The door of a safe is a flat box filled with concrete: a 5 mm front plate, 400 x 420 mm, and an 8 mm back plate, 397 x 420 mm, with 20 mm between them. We need the edge that joins them all round, flush with the back plate; the corners of both plates will be cut to follow it. It holds the wet fill without leaking, and later passes a crowbar's 24 kN from one plate to the other over some 100 mm of edge. A thousand doors a year.

Four separate strips would put a seam at every corner, each a place for wet concrete to leak. One flat bar of S235, 20 x 3 mm, bent to a closed frame of 397 x 420 mm outside, has a single seam.

That seam is a 0.6 mm gap in the middle of the lower side, away from the bends, and is closed by a butt weld. The corners are bent to an inside radius of 3 mm, one bar thickness, which gives 6 mm outside for the plates to follow.

Over 100 mm of edge the crowbar's pull makes 24,000 / (100 x 3) = 80 MPa, so a 3 mm bar is enough, and it welds well to both plates. The bar's 20 mm width sets their distance without spacers. The finished door is painted.

CAD program (CadQuery, mm):

```python
"""Door rim."""

import cadquery as cq

WIDTH = 480
HEIGHT = 500
BORDER = 38
OPEN_W, OPEN_H = WIDTH - 2 * BORDER, HEIGHT - 2 * BORDER
DOOR_GAP = 2
DOOR_W, DOOR_H = OPEN_W - 2 * DOOR_GAP, OPEN_H - 2 * DOOR_GAP
RIM_H = 20
RIM_T = 3
SWING_ROOM = 3  # the slab is set back behind its face on the opening edge
SLAB_W = DOOR_W - SWING_ROOM
RING_GAP = 0.6  # butt weld that closes a bent rim
width = SLAB_W
length = DOOR_H
depth = RIM_H
t = RIM_T

inner = (
    cq.Workplane("XY")
    .rect(width - 2 * t, length - 2 * t)
    .extrude(depth)
    .edges("|Z")
    .fillet(t)
)
gap = cq.Workplane("XY").center(0, -length / 2).rect(RING_GAP, 4 * t).extrude(depth)

result = (
    cq.Workplane("XY")
    .rect(width, length)
    .extrude(depth)
    .edges("|Z")
    .fillet(2 * t)
    .cut(inner)
    .cut(gap)
)
```
